- Datum: the motor's mounting face, z = 0; the driven end points to minus z.
- Coupling: clamps on a round end, 19 h6, from z = -35.
- Front bearing: bore 20, z = 3.5 to 15.5; it locates the shaft both ways. Rear bearing: bore 15, z = 122.7 to 131.7, floating in its housing.
- Carries an inertia ring (bore 22, z = 18.2 to 30.5) and two magnet cores (bore 22, to z = 76.5), both pressed on.
- Brake hub: bore 17, z = 87.5 to 99.5, driven by a 5 x 5 x 10 key.
- Encoder hub: bore 8, over the last 7 mm before z = 141, held by a central M3 screw.
- Loads: 392 N radial at z = -17.5, 147 N axial, 7.1 N m peak, 4.3 N m from the brake.
- Speed up to 4,500 rpm.
- Quantity: 50,000 a year.

Two bearings, a rotor, a brake and an encoder all have to run true on one piece. It is turned from C45 bar, and its seats are ground between centres, which puts them on one axis.

Behind a 25 mm collar the diameters only step down: 22.04, 20, 16.97, 15.01, 7.98. Ring, cores, hub and rear bearing therefore all go on from the rear, clear of every smaller seat. Ring and cores share the 22.04 seat, though, so the ring is pressed along all 58.3 mm of it and the front core along 46 mm. The core seat is 0.04 over its bores for the press fit.

The collar backs the front bearing, and a circlip in a 19 mm groove holds it from the other side. The groove is the sharpest notch in front: 392 N at 21 mm gives 8.2 N m, or 12 MPa, so stiffness and fits govern, not strength.

The key seat is 3 deep. The key carries 4.3 / 0.0085 = 506 N. The rear centre shares its place with the M3 thread.

The part in build123d (millimetres):

```python
"""Shaft."""

import math
from build123d import *

PITCH = {2.5: 0.45, 3: 0.5, 4: 0.7}
FLANGE_L = 9
FRONT_BEARING, FRONT_BEARING_Z = (20, 27, 42, 12), 3.5  # 6004: bore, inner ring, outside, width
FRONT_BEARING_END = FRONT_BEARING_Z + FRONT_BEARING[3]
SHAFT_GROOVE_D, SHAFT_GROOVE_W, SHAFT_RING_T = 19, 1.3, 1.2  # DIN 471
FRAME_L = 86
HOUSING_Z = FLANGE_L + FRAME_L
BRAKE_SEAT = 26
REAR_FLOOR = 38.2
REAR_BEARING, WAVE_H = (15, 20.4, 32, 9), 1.5  # 6002
REAR_BEARING_Z = HOUSING_Z + REAR_FLOOR - WAVE_H - REAR_BEARING[3]
SHEETS = 92
SHEET_T = 0.5
STACK_Z = 30.5
STACK_L = SHEETS * SHEET_T
SHAFT_D, SHAFT_OUT = 18.99, 35
FRONT_JOURNAL_D, SHAFT_COLLAR_D, CORE_SEAT_D, SHAFT_NECK_D = 20.01, 25, 22.04, 20
HUB_SEAT_D, SHAFT_RELIEF_D, REAR_JOURNAL_D, STUB_D = 16.97, 16.9, 15.01, 7.98
STUB_Z, SHAFT_END_Z, STUB_THREAD = 133, 141, 7.5
KEY_W = 5
KEY_L = 10
KEY_SEAT_DEPTH = 3
INERTIA_Z = 18.2
BRAKE_L = 16
BRAKE_GAP = 0.2
ARMATURE_T = 3.8
HUB_BORE = 17
HUB_L = 12
HUB_END_PLAY = 1.5
BRAKE_Z = HOUSING_Z + BRAKE_SEAT - BRAKE_L
ARMATURE_Z = BRAKE_Z - BRAKE_GAP - ARMATURE_T
HUB_Z = ARMATURE_Z - HUB_END_PLAY - HUB_L


def half_section(*corners, rounded=()):
    """A turned outline from (diameter, z) corners; those at the heights in rounded get R1."""
    with BuildSketch(Plane.XZ) as section:
        with BuildLine():
            Polyline(*[(d / 2, z) for d, z in corners], close=True)
        make_face()
        if rounded:
            fillet([v for v in section.vertices() if any(abs(v.Y - z) < 0.001 for z in rounded)], 1)
    return section.sketch


def drill_depth(size, thread):
    """Depth of a tap drill's full diameter under a blind thread."""
    return thread + 3 * PITCH[size]


def drill_point(diameter, angle=140):
    return diameter / 2 / math.tan(math.radians(angle / 2))


def tapped_hole(size, thread, way=1):
    """A blind thread with its tap drill, from z = 0 along +Z or -Z."""
    core, depth = size - PITCH[size], drill_depth(size, thread)
    corners = (0, 0), (size, 0), (size, thread), (core, thread), (core, depth), (0, depth + drill_point(core))
    with BuildPart() as hole:
        revolve(half_section(*[(d, way * z) for d, z in corners]), Axis.Z)
    return hole.part


def tube(outside, bore, length):
    with BuildPart() as ring:
        with BuildSketch():
            Circle(outside / 2)
            Circle(bore / 2, mode=Mode.SUBTRACT)
        extrude(amount=length)
    return ring.part


SHAFT_FRONT_TURN = [(SHAFT_D - 1, -SHAFT_OUT), (SHAFT_D, 0.5 - SHAFT_OUT), (SHAFT_D, -1), (FRONT_JOURNAL_D, 0),
                    (FRONT_JOURNAL_D, FRONT_BEARING_END), (SHAFT_COLLAR_D, FRONT_BEARING_END), (SHAFT_COLLAR_D, INERTIA_Z)]
SHAFT_REAR_TURN = [(STUB_D - 0.8, SHAFT_END_Z), (STUB_D, SHAFT_END_Z - 0.4), (STUB_D, STUB_Z),
                   (REAR_JOURNAL_D - 1, STUB_Z), (REAR_JOURNAL_D, STUB_Z - 1), (REAR_JOURNAL_D, REAR_BEARING_Z),
                   (SHAFT_RELIEF_D, REAR_BEARING_Z), (SHAFT_RELIEF_D, HUB_Z + HUB_L + 1), (HUB_SEAT_D, HUB_Z + HUB_L),
                   (HUB_SEAT_D, HUB_Z), (SHAFT_NECK_D, HUB_Z), (SHAFT_NECK_D, STACK_Z + STACK_L + 3),
                   (CORE_SEAT_D, STACK_Z + STACK_L), (CORE_SEAT_D, INERTIA_Z)]
CENTRE_D, CENTRE_PILOT_D, CENTRE_DEPTH = 4.25, 2, 4.5  # DIN 332 A2

cone = drill_point(CENTRE_D - CENTRE_PILOT_D, 60)
centre = [(0, CENTRE_DEPTH + drill_point(CENTRE_PILOT_D)), (CENTRE_PILOT_D, CENTRE_DEPTH), (CENTRE_PILOT_D, cone), (CENTRE_D, 0)]
with BuildPart() as shaft:
    revolve(half_section(*[(d, z - SHAFT_OUT) for d, z in centre], *SHAFT_FRONT_TURN, *SHAFT_REAR_TURN[::-1],
                         (0, SHAFT_END_Z)), Axis.Z)
    with Locations((0, 0, FRONT_BEARING_Z - SHAFT_RING_T)):
        add(tube(SHAFT_COLLAR_D, SHAFT_GROOVE_D, SHAFT_GROOVE_W), mode=Mode.SUBTRACT)
    with BuildSketch(Plane.YZ.offset(HUB_BORE / 2 - KEY_SEAT_DEPTH)):
        with Locations((0, HUB_Z + HUB_L / 2)):
            SlotOverall(KEY_L, KEY_W, rotation=90)
    extrude(amount=KEY_W, mode=Mode.SUBTRACT)
    with Locations((0, 0, SHAFT_END_Z)):
        add(tapped_hole(3, STUB_THREAD, -1), mode=Mode.SUBTRACT)
        Cone(0, CENTRE_D / 2, drill_point(CENTRE_D, 60), align=(Align.CENTER, Align.CENTER, Align.MAX), mode=Mode.SUBTRACT)

result = shaft.part
```
